- Stiffens the free edge of a clear guard door, and lets a magnet hold it shut.
- Datum: its lower end. The room is 1,830 mm high.
- In front: an 8 mm plastic pane, held by M6 screws from outside at 20, 70, 620, 1,170, 1,720 and 1,800 mm. Nobody can reach behind them with a spanner.
- Behind: a 40 N magnetic catch at 1,760 mm, whose face is 20 mm behind the pane.
- On one side: two hooks that hold it to the other door, each by two M4 screws 24 mm apart, centred at 155 and 1,724 mm.
- Load: a 200 N pull at 820 mm with the hooks engaged.
- Washed nightly.
- 40 a year.

The magnet settles the material. Ferritic 430 stainless attracts it and stands washing, while 304 would need a steel plate added.

Pane and catch leave 20 mm of depth, so I use box section of 40 x 20 x 3 mm, sawn to 1,825 mm. Between the hooks, 1,569 mm apart, a 200 N pull bends it with about 77 N m. That makes 45 MPa and roughly 4.5 mm of give, without counting the pane.

The tube is closed all round, so a nut can't be held inside. Six 9 mm holes in the front wall take blind rivet nuts for the M6 screws. The hooks' M4 screws go straight into threads in the side wall, where 3 mm gives four turns. A thinner wall would give fewer, and would need rivet nuts there too.

The part in CadQuery (millimetres):

```python
"""Door stile. Ferritic, for the magnetic catch."""

import cadquery as cq

LIGHT_WALL = 3
DOOR_Z = 1120
STILE_W = 40
STILE_D = 20
STILE_Z = 225
STILE_L = 1825
DOOR_SCREW_ZS, DOOR_SHOE_ZS = (-825, -275, 275, 825), (-875, 905)
TAG_SCREW_ZS = (1937, 1961)
FOOT_LAP_Z = 380
SIDES = (-1, 1)


def box_section(w, h, wall, length):
    on = (True, True, False)
    outer = cq.Workplane("XY").box(w, h, length, centered=on).edges("|Z").fillet(2 * wall)
    inner = cq.Workplane("XY").box(w - 2 * wall, h - 2 * wall, length, centered=on).edges("|Z").fillet(wall)
    return outer.cut(inner)


RIVET_NUT_D = 9
LAP_ZS, LAP_SCREW_PITCH = (FOOT_LAP_Z, sum(TAG_SCREW_ZS) / 2), TAG_SCREW_ZS[1] - TAG_SCREW_ZS[0]

STILE_HOLES = (
    cq.Workplane("XZ", origin=(0, -STILE_D / 2, 0))
    .pushPoints([(0, DOOR_Z + z - STILE_Z) for z in DOOR_SCREW_ZS + DOOR_SHOE_ZS])
    .circle(RIVET_NUT_D / 2)
    .extrude(-LIGHT_WALL)
)
STILE_SIDE_HOLES = (
    cq.Workplane("YZ", origin=(STILE_W / 2, 0, 0))
    .pushPoints([(0, z + s * LAP_SCREW_PITCH / 2 - STILE_Z) for z in LAP_ZS for s in SIDES])
    .circle(4 / 2)
    .extrude(-LIGHT_WALL)
)

result = box_section(STILE_W, STILE_D, LIGHT_WALL, STILE_L).cut(STILE_HOLES).cut(STILE_SIDE_HOLES)
```
